- Upright pipe that brings air and dirty water, about 30 L/s, into the top of a scrubber's HDPE recovery tank.
- Datum: the lower face of the tank's bottom wall at that place. The wall is 8 mm thick, with a 50 mm hole; the joint must hold a metre of water.
- Below, a rubber hose cuff of 47.5 mm bore is pushed on over 34 mm. The hose needs all the room it can get to bend, so nothing may reach lower than 50 mm.
- Above, a rubber elbow with a 25 mm deep socket of the same bore. Its outlet lip lies 18 mm above the pipe's end.
- A float shuts off the suction when water reaches 584 mm. The lip must stay above that.
- Tank ceiling: 668 mm. 300 a year.

A straight length of 50 mm HDPE pipe does it, sawn square at both ends. It fits the hole, both rubber sockets grip it with 2.5 mm of stretch, and being the tank's own material it can be welded to the wall.

The length follows from the two ends. At the bottom the pipe stands out 44 mm: 34 for the cuff and 10 to spare for the weld. At the top it ends at 572 mm, so the elbow's lip is at 590, 6 mm above the shut-off level. Together that is 616 mm. The 6 mm is small, and the float's level has to be checked on the finished tank.

With a 3 mm wall the bore is 44 mm. At 30 L/s the air runs at 0.030 / 0.00152 = 20 m/s, fast enough to carry the water up.

CAD program (OpenSCAD, mm):

```openscad
// Inlet pipe. z = 0 is its lower end, 44 mm below the datum; z points up.

$fn = 96;

eps = 0.01;

// over the floor the pipe ends at pipe_z + pipe_l above, and at inlet_z below
pipe_d = 50;
pipe_wall = 3;
pipe_z = 585;
pipe_l = 697;
inlet_z = 666;

bore = pipe_d - 2 * pipe_wall;
length = pipe_z + pipe_l - inlet_z;

difference() {
    cylinder(d = pipe_d, h = length);
    translate([0, 0, -eps])
        cylinder(d = bore, h = length + 2 * eps);
}
```
